Free-running pivot disc on the undriven side of a servo joint.
- Datum: the face on which the moving bracket lies, z = 0, positive toward the case.
- Bracket: four M3 x 5 screws on a 14 mm circle through 2 mm sheet.
- Ball bearing 5 x 8 x 2.5, from z = 0.5 to 3.0. Its inner ring is fixed on a stub; the outer ring turns with this part. The rings part at 6.4 mm diameter.
- A 6 mm washer, 0.5 mm thick, clamps the inner ring from outside, flush with z = 0.
- The stub's shoulder behind the bearing is 6.2 mm across and stands still.
- Case face at z = 4.5. A fixed bracket begins 10.4 mm from the axis, its surface at z = 2.5.
- Radial load up to 36 N, half of what the stalled joint can push with at its web, plus knocks; ±85 degrees of swing.
- 50,000 a year, dry rooms.

The load is small; what matters is running true and touching nothing that stands still. I turn it from 6061-T6 bar, with the bearing seat and the bracket's face square to each other.

The seat is 7.988 mm across and 3.0 mm deep, open at the bracket side. It is 0.012 mm tight because the outer ring turns with the horn and would creep in a loose seat. The extra 0.5 mm of depth sinks the washer flush. Behind the bearing the bore narrows to 6.8 mm: this stops the outer ring, yet clears the stub's shoulder by 0.3 mm all round.

The disc is 20 mm across, so it passes the fixed bracket's end by 0.4 mm, and 2.3 mm thick for the four M3 threads. A 9 mm hub runs on to z = 4.3, which leaves 0.2 mm to the case.

CAD program (FreeCAD, mm):

```python
"""Idler horn, the other way up than in the brief: the hub's end is at z = 0, the bracket's face at z = 4.3."""

import FreeCAD as App
import Part
from FreeCAD import Vector

LEAD_IN = 0.3
HORN_PCD = 14                         # standard 25T disc horn: four M3 on a 14 mm circle
HORN_HOLES = [(HORN_PCD / 2, 0), (0, HORN_PCD / 2), (-HORN_PCD / 2, 0), (0, -HORN_PCD / 2)]
HORN_D, HORN_T, HUB_D, HORN_H = 20, 2.3, 9, 4.3
HORN_EDGE, HUB_FILLET = 0.2, 0.4
IDLER_BORE = 6.8
WASHER_T = 0.5
MR85_D, MR85_WIDTH = 8, 2.5
SEAT_PRESS = 0.012
M3_D = 3


def mouth(d, z, size=LEAD_IN):
    """The lead-in of a hole of diameter d, which runs down from height z."""
    return Part.makeCone(d / 2, d / 2 + size, size, Vector(0, 0, z - size))


def horn_blank():
    """Hub and disc with four M3 holes; the hub's end is at z = 0."""
    disc_z = HORN_H - HORN_T
    hub = Part.makeCylinder(HUB_D / 2, HORN_H)
    disc = Part.makeCylinder(HORN_D / 2, HORN_T, Vector(0, 0, disc_z))
    horn = hub.fuse(disc).removeSplitter()

    circles = [e for e in horn.Edges if isinstance(e.Curve, Part.Circle)]
    root = [e for e in circles
            if abs(e.Curve.Radius - HUB_D / 2) < 1e-4 and abs(e.Curve.Center.z - disc_z) < 1e-4]
    horn = horn.makeFillet(HUB_FILLET, root)

    circles = [e for e in horn.Edges if isinstance(e.Curve, Part.Circle)]
    rims = [e for e in circles
            if abs(e.Curve.Radius - HORN_D / 2) < 1e-4 or abs(e.Curve.Center.z) < 1e-4]
    horn = horn.makeChamfer(HORN_EDGE, rims)

    holes = [Part.makeCylinder(M3_D / 2, HORN_H + 2, Vector(x, y, -1)) for x, y in HORN_HOLES]
    return horn.cut(holes)


seat_d = MR85_D - SEAT_PRESS
seat_depth = WASHER_T + MR85_WIDTH

horn = horn_blank()
horn = horn.cut(Part.makeCylinder(IDLER_BORE / 2, HORN_H + 2, Vector(0, 0, -1)))
horn = horn.cut(Part.makeCylinder(seat_d / 2, seat_depth, Vector(0, 0, HORN_H - seat_depth)))
horn = horn.cut(mouth(seat_d, HORN_H))

result = horn.removeSplitter()
Part.show(result)
```
